- A rail low on each side of a therapy chair. A docking wing slides and folds on it, and through it the chair steadies a machine.
- Joins two upright round tubes, 25 mm in diameter, whose axes are 510 mm apart. Datum: the front tube's axis.
- The wing hangs on two collars with a 25.8 mm bore, 150 mm apart. M6 knobs in the collars pin it.
- Docked, with the wing level, the collars stand at 40 and 190 mm and the knobs point up or down.
- Stowed, with the wing hanging, they stand at 150 and 300 mm and the knobs point sideways.
- Worst load: 1,000 N up at one collar and down at the other.
- The same piece should fit left and right; 300 a year.

The collars call for a round 25 mm rail. Structural steel tube with a 1.5 mm wall is sawn to length and notched at both ends to fit round the uprights, then welded and powder-coated with the frame.

The two collar forces make 1,000 × 0.15 = 150 N m. Over 510 mm the end reaction is 294 N, so at the rear collar the moment is 294 × 0.32 = 94 N m. The knob's holes lie just where the bending is highest, and with them the stress is about 240 MPa. That is why the tube is S355 and not mild steel.

Four 6.6 mm holes take the knobs: vertical ones at 40 and 190 mm, horizontal ones at 150 and 300 mm. Each goes through both walls, so the knobs can enter from either side and one piece serves left and right. Holes and notches are made in one jig, which keeps their angles together.

CAD program (build123d, mm):

```python
"""Dock rail, lying along x with z up. The origin is its middle, so the front tube's axis is at x = -255."""

from collections import namedtuple
from build123d import *

X, Y, Z = Vector(1, 0, 0), Vector(0, 1, 0), Vector(0, 0, 1)
PITCH = {3: 0.5, 4: 0.7, 5: 0.8, 6: 1.0, 8: 1.25, 10: 1.5}
CLEAR = {3: 3.4, 4: 4.5, 5: 5.5, 6: 6.6, 8: 9.0, 10: 11.0}
DRILL_POINT = 0.3  # height of a 118 degree point over its diameter
Holes = namedtuple("Holes", "points into d depth tap blind sink ream fine", defaults=(False, False, 0, False, 0))


def pitch_of(holes):
    return (holes.fine or PITCH[holes.d]) if holes.tap else 0


def grid(xs, ys, zs):
    return [(x, y, z) for x in xs for y in ys for z in zs]


def both(size):
    return (-size, size)


TUBE = 25
TUBE_WALL = 1.5
CHAIR_DEEP = 510
COPE_TIP = 5  # a coped end stops this short of the other tube's middle
WING_COLLARS = (0, 150)
WING_AT = (40, 150)
DOCK_RAIL_HOLES = [Holes([tuple(X * (at + y - CHAIR_DEEP / 2) + out * TUBE / 2) for y in WING_COLLARS], -out, CLEAR[6], TUBE) for at, out in zip(WING_AT, (Z, Y))]  # for the knobs


def facing(point, way):
    """A place whose z axis points the given way."""
    return Plane(origin=point, z_dir=way).location


def hole_form(holes):
    """What one hole takes away, from its mouth at z = 0 upward."""
    radius, depth = holes.d / 2, holes.depth
    mouth = [(holes.sink / 2, 0), (radius, holes.sink / 2 - radius)] if holes.sink else [(radius, 0)]
    floor = [(radius, depth), (0, depth)]
    if holes.blind:
        core, deeper = (holes.d - pitch_of(holes)) / 2, depth + 3 * pitch_of(holes)
        floor = [(radius, depth), *[(core, depth), (core, deeper)] * holes.tap, (0, deeper + 2 * core * DRILL_POINT)]
    with BuildPart() as form:
        with BuildSketch(Plane.XZ):
            Polygon((0, 0), *mouth, *floor, align=None)
        revolve(axis=Axis.Z)
    return form.part


def drill(table):
    for holes in table:
        form = hole_form(holes)
        add([facing(point, holes.into) * form for point in holes.points], mode=Mode.SUBTRACT)


def copes(*points):
    """Notches that fit a tube's ends to upright tubes at these points."""
    return Holes([(x, y, z + TUBE / 2 + 1) for x, y, z in points], -Z, TUBE, TUBE + 2)


long = CHAIR_DEEP
holes = DOCK_RAIL_HOLES

with BuildPart() as tube:
    with BuildSketch(Plane.YZ):
        Circle(TUBE / 2)
        Circle(TUBE / 2 - TUBE_WALL, mode=Mode.SUBTRACT)
    extrude(amount=long / 2 - COPE_TIP, both=True)
    drill([copes(*grid(both(long / 2), [0], [0])), *holes])

result = tube.part
```
